- Closes the front of a robot's hull. Taking out two screws must free it for access to fuses, with the deck and its load left in place.
- Datum: floor level at the robot's middle; x forward, z up.
- Side panels: inner faces at y ±148.5. Their front edges lean from x 293.5 at z 141 to x 276.5 at z 259.
- One M4 screw comes through each side panel at x 279, z 156.
- Deck: underside at z 259. Two nuts hang from it at x 265, y ±102, each 7.9 mm across and 2 mm high.
- A bumper stands in front, its highest point at z 135. Parts inside reach forward to x 240, and leads near the middle, below z 235, to x 264.
- Splashes and knocks by hand; no structural load.
- 50 a year.

To come off with two screws, the panel has to hook in at the top and be screwed only at the bottom corners. It is folded from one blank of 1.5 mm 5052, with a 22 mm flange on each of its four edges. They stiffen the sheet and give the fixings somewhere to land.

The upper flange slides under the deck. The two hanging nuts would stop it, so it has two slots 8.5 mm wide, open to the rear, which pass round them. They also locate the panel sideways.

Each side flange has a 5.4 mm hole for a pressed-in M4 nut, which takes the screw through the side panel. With both screws out the panel draws straight forward. Its lower edge is at z 141 and passes 6 mm above the bumper.

The face leans by 8.2 degrees to follow the side panels. The side flanges stop short of the upper and lower ones, so the folds don't collide. Paint protects it from spray.

The model, in build123d:

```python
"""Front panel."""

import math
from functools import cache
from build123d import *

SIDES = (-1, 1)  # right, left; a y below is that of the left side
WHEEL_D = 100
BELT_T = 7
TREAD_H = 4
END_Z = WHEEL_D / 2 + BELT_T + TREAD_H
FRAME_Y = 148.5
CHAIN_PITCH = 8
CHAIN_TEETH = 17
CHAIN_LINKS = 54
CHAIN_ANGLE = 62.5
CHAIN_C = (CHAIN_LINKS - CHAIN_TEETH) / 2 * CHAIN_PITCH
MOTOR_Z = CHAIN_C * math.sin(math.radians(CHAIN_ANGLE)) + END_Z
LEVER_Y = 20
PANEL_T = 1.5
DECK_T = 3
DECK_Z = 262
HULL_LOW, HULL_TOP, HULL_X_LOW, HULL_X_TOP = 141, DECK_Z - DECK_T, 293.5, 276.5
HULL_SLOPE = math.hypot(HULL_X_LOW - HULL_X_TOP, HULL_TOP - HULL_LOW)
HULL_LEAN = math.degrees(math.atan2(HULL_X_LOW - HULL_X_TOP, HULL_TOP - HULL_LOW))
END_FLANGE = 22
END_SCREW_X = 265
FRONT_SCREW_Y = 102
CORNER_SCREW = (279, 156)
LEVER_SLOT = (24, 13)
NUT_SLOT = 8.5
LOOM_HOLE = 20.2
REAR_SOCKET_YS = (70, 100)
REAR_SOCKET_Z = 160
CLINCH = {4: (5.4, 7.9, 2), 5: (6.4, 8.7, 2), 6: (8.7, 11, 4)}  # hole, body, height
BELOW = (Align.CENTER, Align.CENTER, Align.MAX)


def facing(at, way, across=None):
    """A place whose z points along way."""
    return Location(Plane(origin=at, x_dir=across or ((0, 1, 0) if abs(Vector(way).X) > 0.9 else (1, 0, 0)), z_dir=way))


def folded(points, t, plane, radius=None):
    """The section of a sheet that lies to the left of the line through points. The inside radius is its thickness, unless given."""
    radius = radius or t
    near = [Vector(p) for p in points]
    ways = [(b - a).normalized() for a, b in zip(near, near[1:])]
    lefts = [Vector(-w.Y, w.X) for w in ways]
    mitres = [lefts[0], *((a + b) / (1 + a.dot(b)) for a, b in zip(lefts, lefts[1:])), lefts[-1]]
    far = [p + m * t for p, m in zip(near, mitres)]
    with BuildSketch(plane) as sketch:
        with BuildLine():
            Polyline(*near, *far[::-1], close=True)
        make_face()
        for p, q, a, b in zip(near[1:], far[1:], ways, ways[1:]):
            inner, outer = (q, p) if a.cross(b).Z > 0 else (p, q)
            fillet(sketch.vertices().sort_by_distance(inner)[0], radius)
            fillet(sketch.vertices().sort_by_distance(outer)[0], radius + t)
    return sketch.sketch


def drill(places, d, deep):
    """Flat-ended holes that go down from each place."""
    with Locations(*places):
        Cylinder(d / 2, deep, align=BELOW, mode=Mode.SUBTRACT)


def on_slope(z):
    """The place on the front panel's face at that height: z out of the face, x across the robot, y up the slope."""
    lean = math.radians(HULL_LEAN)
    return facing((HULL_X_LOW - (z - HULL_LOW) * math.tan(lean), 0, z), (math.cos(lean), 0, math.sin(lean)), (0, 1, 0))


def end_panel(nut_y, rear=False):
    """Drawn as it stands at the front: a leaning face with a flange at each edge. Two open slots in the upper one slide onto nuts under the deck."""
    wide, middle = FRAME_Y - 2 * PANEL_T, Plane(on_slope((HULL_LOW + HULL_TOP) / 2))
    across = Plane(middle.origin, x_dir=middle.x_dir, z_dir=-middle.y_dir)
    with BuildPart() as panel:
        extrude(folded([(HULL_X_LOW - END_FLANGE, HULL_LOW), (HULL_X_LOW, HULL_LOW), (HULL_X_TOP, HULL_TOP), (HULL_X_TOP - END_FLANGE, HULL_TOP)], PANEL_T, Plane.XZ), amount=wide - PANEL_T, both=True)
        extrude(folded([(FRAME_Y, -END_FLANGE), (FRAME_Y, 0), (-FRAME_Y, 0), (-FRAME_Y, -END_FLANGE)], PANEL_T, across), amount=HULL_SLOPE / 2 - 3.5 * PANEL_T, both=True)
        with BuildSketch(Plane.XY.offset(HULL_TOP)), Locations(*[(END_SCREW_X - END_FLANGE / 2, s * nut_y) for s in SIDES]):
            SlotCenterToCenter(END_FLANGE, NUT_SLOT)
        extrude(amount=-PANEL_T, mode=Mode.SUBTRACT)
        drill([facing((CORNER_SCREW[0], s * FRAME_Y, CORNER_SCREW[1]), (0, s, 0)) for s in SIDES], CLINCH[4][0], PANEL_T)
        if rear:
            drill([on_slope(REAR_SOCKET_Z) * Pos(-y, 0) for y in REAR_SOCKET_YS], LOOM_HOLE, PANEL_T)
            with BuildSketch(Plane(on_slope(MOTOR_Z))), GridLocations(2 * LEVER_Y + LEVER_SLOT[0] - LEVER_SLOT[1], 0, 2, 1):
                SlotOverall(*LEVER_SLOT)
            extrude(amount=-PANEL_T, mode=Mode.SUBTRACT)
    return panel.part


@cache
def make_front_panel():
    """With its two corner screws out it draws forward, and bares the fuses and the control box's plug."""
    return end_panel(FRONT_SCREW_Y)


result = make_front_panel()
```
